Carries a robot joint's slipping brake and speed ring on the motor shaft. Heights run from the rear bearing's inner ring.

- Shaft: 23.96 mm outside, ending at 16.1; a 4.04 mm slot is open at its end, and a 2.6 mm cross hole lies at 13.5, 190° from the slot.
- Circuit board: 4.5 to 6.1 high, with a 30 mm hole. It must come out without pulling the shaft.
- Brake stack: 1 mm washer, 2 mm star, 1 mm washer and a spring 0.95 mm high when fitted, starting at 17.3. The washers (30.1 mm bore with two flats, 28.5 mm apart) turn with the hub; the star (30.2 mm bore) slips.
- The spring presses with 420 N; slip torque reaches 6.1 N m.
- Magnetic ring: 20 mm bore, 2 mm thick, underside at 26.1.
- A 12 mm tube passes through the middle and turns separately.
- 2020 rpm, dry.
- Two per robot, 6,000 a year.

Because the board below must come out, the hub slides on instead of being pressed. A 4 mm pin through its wall drops into the shaft's open slot and carries the torque: 6.1 N m at 12 mm radius is 510 N, or 41 MPa of shear. An M4 dog-point screw enters the cross hole and keeps the hub against the bearing. Its hole rises outward at 5°, and the key passes under the star.

I turn it from C45 and blacken it. A 27.8 mm neck clears the board's hole by 1.1 mm, then a 42 mm flange backs the brake stack. The 29.96 mm seat has two flats, 28.4 mm apart, to drive the washers, and a groove 1.65 mm wide for a 1.5 mm circlip. The top steps down to 19.94 mm for bonding the magnetic ring. Its 13 mm bore leaves 0.5 mm round the tube.

CAD program (build123d, mm):

```python
"""Large brake hub."""

from dataclasses import dataclass
from functools import cache
from math import cos, radians, sin, tan
from build123d import *

@dataclass(frozen=True)
class Size:
    """A joint module. Its axis is z, with the lid toward +z and the output toward -z; the side port points along +x."""

    name: str
    r: float  # barrel and port
    nose: float  # from the port's axis to the output end
    port: float  # from the joint's axis to the port's shoulder
    band: float  # width of a seam
    blend: float
    rim: float  # height of the sloping rim on the axis
    rim_slope: float
    crown: float  # height of the lid on the axis
    crown_slope: float
    crown_edge: float
    post_r: float  # circle of the lid screws
    wall: float
    end_wall: float  # of the port, under its neck or collar
    lid_posts: tuple  # angle and length of the post under each lid screw, on one side of the port
    gear: int  # frame size of the strain wave gear
    gear_r: float
    gear_set: float  # how far the gear lies inside the nose
    gear_h: float  # from the output ring's face to the back of the brim
    race_h: float  # of the gear's outer ring
    brim: float
    shield: float
    ring_r: float  # toothed output ring
    flex_r: float
    wave_h: float
    cam_h: float  # of the wave generator's hub
    cam_clip: tuple  # DIN 471, ahead of that hub: groove diameter, thickness
    gear_screws: tuple  # thread, length, circle radius, count
    out_screws: tuple  # thread, length, circle radius
    tube_seat: float  # how deep the cable tube is pressed into the output flange
    stator: tuple  # outside radius, bore radius, stack
    end_turns: tuple  # how far the windings stand over the stack, at the leads' end and at the gear's
    rotor_recess: float  # in each face, between hub and yoke
    seat: float  # face that the rear plate lies on
    plate: float
    bearing: tuple  # number, bore, outside, width
    snap: tuple  # the rear bearing's snap ring: groove diameter, thickness, width
    preload: tuple  # the front bearing's wave washer: waves, thickness
    shaft_bore: float
    seal_d: float
    clip: tuple  # DIN 471: groove diameter, thickness
    pin_r: float  # from the axis to the brake pin
    pin_angle: float
    lead_angle: float  # where the motor's leads come up
    drop: tuple  # x and y where the port's wires turn down past the board's edge
    clamp: tuple  # flange radius, screw radius, thread, length; none where radial screws hold the seam
    disc: tuple  # the brake's disc spring: thickness, free and fitted height
    set_slant: float  # of the brake hub's set screw, whose key passes under the star and over the rim
    speed: int  # degrees a second

    gear_z = property(lambda s: s.gear_set - s.nose)
    shield_z = property(lambda s: s.gear_z + s.gear_h)
    brim_z = property(lambda s: s.shield_z - s.brim)
    race_z = property(lambda s: s.brim_z - s.race_h)
    shoulder_z = property(lambda s: s.shield_z + s.shield)
    wave_z = property(lambda s: s.gear_z + PILOT + 1.5)
    cam_z = property(lambda s: s.wave_z + s.wave_h - s.cam_h)
    cam_clip_z = property(lambda s: s.cam_z - SNAP_PLAY - s.cam_clip[1])
    stack_top = property(lambda s: s.seat - 2 - s.end_turns[0])
    plate_top = property(lambda s: s.seat + s.plate)
    pocket_z = property(lambda s: s.plate_top - 1.5)
    rear_z = property(lambda s: s.pocket_z - s.bearing[3])
    snap_z = property(lambda s: s.rear_z - SNAP_PLAY - s.snap[1])
    front_z = property(lambda s: s.gear_z + PILOT - s.bearing[3])
    board_top = property(lambda s: s.plate_top + PAD_H + BOARD_T)
    board_r = property(lambda s: s.post_r + 3.8)
    lead_r = property(lambda s: s.stator[0] - 7)
    posts = property(lambda s: {side * angle % 360: length for angle, length in s.lid_posts for side in (1, -1)})
    tie_angle = property(lambda s: SOCKETS[s.name]["tube power"][0])
    seam_z = property(lambda s: -s.nose - s.band / 2)
    seam_x = property(lambda s: s.port + s.band / 2)
    seat_r = property(lambda s: s.r - 2)  # what the wear ring and flat ring lie on
    spigot_r = property(lambda s: s.r - 8)
    neck_r = property(lambda s: s.clamp[0] - VEE_DEPTH)
    throat_r = property(lambda s: s.neck_r - 6 if s.clamp else s.spigot_r)
    flange_end = property(lambda s: s.seam_z if s.clamp else s.seam_z - s.band / 2)
    tube_z = property(lambda s: s.front_z - PRELOAD_H - s.tube_seat)
    boss_z = property(lambda s: s.tube_z - TUBE_LIP)


LARGE = Size("Large", r=75.5, nose=80, port=80, band=16, blend=12, rim=52, rim_slope=19.5, crown=80, crown_slope=8, crown_edge=14, post_r=65,
             wall=5, end_wall=8, lid_posts=((30, 30), (90, 20), (150, 12)),
             gear=32, gear_r=71, gear_set=4, gear_h=42, race_h=22, brim=4, shield=3, ring_r=55, flex_r=40.5, wave_h=14, cam_h=11.5, cam_clip=(26.6, 1.5),
             gear_screws=(5, 40, 66, 12), out_screws=(5, 12, 50), tube_seat=8, stator=(57.5, 35, 26), end_turns=(9, 9), rotor_recess=0, seat=17, plate=5,
             bearing=(6805, 25, 37, 7), snap=(38.2, 1.5, 2.3), preload=(4, 0.4), shaft_bore=16, seal_d=37, clip=(28.6, 1.5), pin_r=44, pin_angle=150, lead_angle=220, drop=(78, -3),
             clamp=(61.5, 66.7, 6, 25), disc=(0.7, 1.7, 0.95), set_slant=5, speed=120)
FIT = 0.02
BOND = 0.03
LEAD = 0.5
PILOT = 2
PRELOAD_H = 1
SNAP_PLAY = 0.05
GROOVE_PLAY = 0.15  # a retaining ring's groove is this much wider than the ring: within H13 of DIN 471's 1.3 and 1.6
TUBE_R = 6
TUBE_LIP = 1
PAD_H = 3
BOARD_T = 1.6
COLLAR_Z, DRIVE_PIN_Z, SET_Z, STAR_Z, STAR_T, FRICTION_T = 4.4, 7.8, 8.2, 12.2, 2, 1
MOTOR_RING_Z = 20
RING_SEAT = 10
RING_T = 2
HUB_FLAT = 0.8
DRIVE_PIN = (4, 10)
SET_ANGLE = 190  # set screws face the low side of the rim
SOCKETS = {"Medium": {"tube power": (1, "Power plug"), "port power": (-26, "Power plug"), "tube bus": (43, "Two-way plug"), "port bus": (-46, "Two-way plug"),
                      "motor reader": (91, "Six-way plug"), "output reader": (109, "Six-way plug"), "brake": (161, "Two-way plug"), "motor": (240, "Motor plug")},
           "Large": {"tube power": (10, "Power plug"), "port power": (-11, "Power plug"), "tube bus": (44, "Two-way plug"), "port bus": (-22, "Two-way plug"),
                     "motor reader": (102, "Six-way plug"), "output reader": (116, "Six-way plug"), "brake": (168, "Two-way plug"), "motor": (240, "Large motor plug")}}
SOCKETS["Small"] = {**SOCKETS["Medium"], "tool feed": (24, "Three-way plug")}
VEE_DEPTH = 3.5
PITCH = {2: 0.4, 3: 0.5, 4: 0.7, 5: 0.8, 6: 1, 8: 1.25, 20: 1.5}


def polar(r, angle, z=0):
    return (r * cos(radians(angle)), r * sin(radians(angle)), z)


def slope(angle):
    return tan(radians(angle))


def section(*corners, plane=Plane.XZ):
    """A sketch through corners (r, z). A third number chamfers that corner, or rounds it if negative."""
    with BuildSketch(plane) as sketch:
        with BuildLine():
            Polyline(*[c[:2] for c in corners], close=True)
        make_face()
        for r, z, size in [c for c in corners if len(c) == 3]:
            corner = sketch.vertices().sort_by_distance((r, z, 0))[0]
            chamfer(corner, size) if size > 0 else fillet(corner, -size)
    return sketch.sketch


@dataclass(frozen=True)
class Bore:
    """A hole from its mouth inward: "clear" and "ream" at size d, "tap" with thread d to that depth, "dot" little more than the drill's point."""

    kind: str
    at: tuple
    way: tuple
    d: float
    depth: float
    through: bool = False
    head: tuple = ()  # counterbore: diameter, depth
    sink: float = 0  # countersink diameter
    sunk: float = 0  # how far the countersink's edge lies under the face
    pitch: float = 0  # if not coarse

    lead = property(lambda h: h.pitch or PITCH[h.d])
    drill = property(lambda h: round(h.d - h.lead, 2) if h.kind == "tap" else h.d - 0.2 * (h.kind == "ream"))
    drilled = property(lambda h: h.depth if h.through or h.kind == "clear" else h.depth + (2 * h.lead if h.kind == "tap" else 0.6))

    def solid(self):
        r, core = self.d / 2, self.drill / 2
        mouth = [(r, 0)]
        if self.head:
            mouth = [(self.head[0] / 2, 0), (self.head[0] / 2, self.head[1]), (r, self.head[1])]
        if self.sink:
            mouth = [(self.sink / 2, 0), (self.sink / 2, self.sunk), (r, self.sunk + self.sink / 2 - r)]
        tip = [(0, self.depth)] if self.drilled == self.depth else [(core, self.depth), (core, self.drilled), (0, self.drilled + core * slope(31 if self.kind == "dot" else 20))]
        outline = Wire.make_polygon([(x, 0, z) for x, z in [(0, 0), *mouth, (r, self.depth), *tip]])
        return Plane(self.at, z_dir=self.way).location * Solid.revolve(Face(outline), 360, Axis.Z)


def inward(kind, r, angles, z, d, depth, **more):
    return [Bore(kind, polar(r, a, z), polar(-1, a), d, depth, **more) for a in angles]


def drill(holes):
    add([h.solid() for h in holes], mode=Mode.SUBTRACT)


def star_seat(s):
    return s.bearing[1] / 2 + 2.5


def clip_z(s):
    return STAR_Z + STAR_T + FRICTION_T + s.disc[2]


def brake_hub_section(s):
    r, seat, z = s.bearing[1] / 2, star_seat(s) - FIT, s.board_top
    low, face, top = s.rear_z + s.bearing[3], z + STAR_Z - FRICTION_T, z + MOTOR_RING_Z + RING_T
    free, loaded = z + clip_z(s) - GROOVE_PLAY, z + clip_z(s) + s.clip[1]  # the flanks of the circlip's groove
    return section((r - 0.5, low, 0.3), (r + 1.4, low), (r + 1.4, z + COLLAR_Z, 1.6), (seat + 6, z + COLLAR_Z, LEAD), (seat + 6, face), (seat, face),
                   (seat, free), (s.clip[0] / 2, free), (s.clip[0] / 2, loaded), (seat, loaded),
                   (seat, z + MOTOR_RING_Z, 0.3), (RING_SEAT - BOND, z + MOTOR_RING_Z), (RING_SEAT - BOND, top, 0.3), (TUBE_R + 0.5, top),
                   (TUBE_R + 0.5, z + 11), (r - 0.5, z + 11))


def brake_hub_hole(s):
    mouth, shaft = star_seat(s) - FIT + 6, s.bearing[1] / 2 - 0.5 - FIT
    way = Vector(polar(-1, SET_ANGLE, -slope(s.set_slant))).normalized()
    start = Vector(polar(mouth, SET_ANGLE, s.board_top + SET_Z)) - way * LEAD
    return Bore("tap", tuple(start), tuple(way), 4, LEAD + (mouth - shaft) / cos(radians(s.set_slant)) + 1, through=True)


def drive_pin_hole(s):
    return inward("ream", star_seat(s) + 6, [0], s.board_top + DRIVE_PIN_Z, *DRIVE_PIN, through=True)[0]


@cache
def make_brake_hub(s):
    """Slides onto the shaft, so that the board under it can be changed. A pressed pin in the shaft's slot carries the torque,
    and a dog point holds the hub against the rear bearing. Two flats drive the friction washers.
    The face of the rear bearing's inner ring, from which the brief counts heights, lies at z = 20.5 here."""
    with BuildPart() as hub:
        revolve(Rot(0, 0, 45) * brake_hub_section(s), Axis.Z)
        with BuildSketch(Plane.XY.offset(s.board_top + STAR_Z - FRICTION_T)):
            with PolarLocations(star_seat(s) - HUB_FLAT + 1, 2, 90):
                Rectangle(2, 2 * star_seat(s))
        extrude(amount=MOTOR_RING_Z, mode=Mode.SUBTRACT)
        drill([brake_hub_hole(s), drive_pin_hole(s)])
    return hub.part


result = make_brake_hub(LARGE)
```
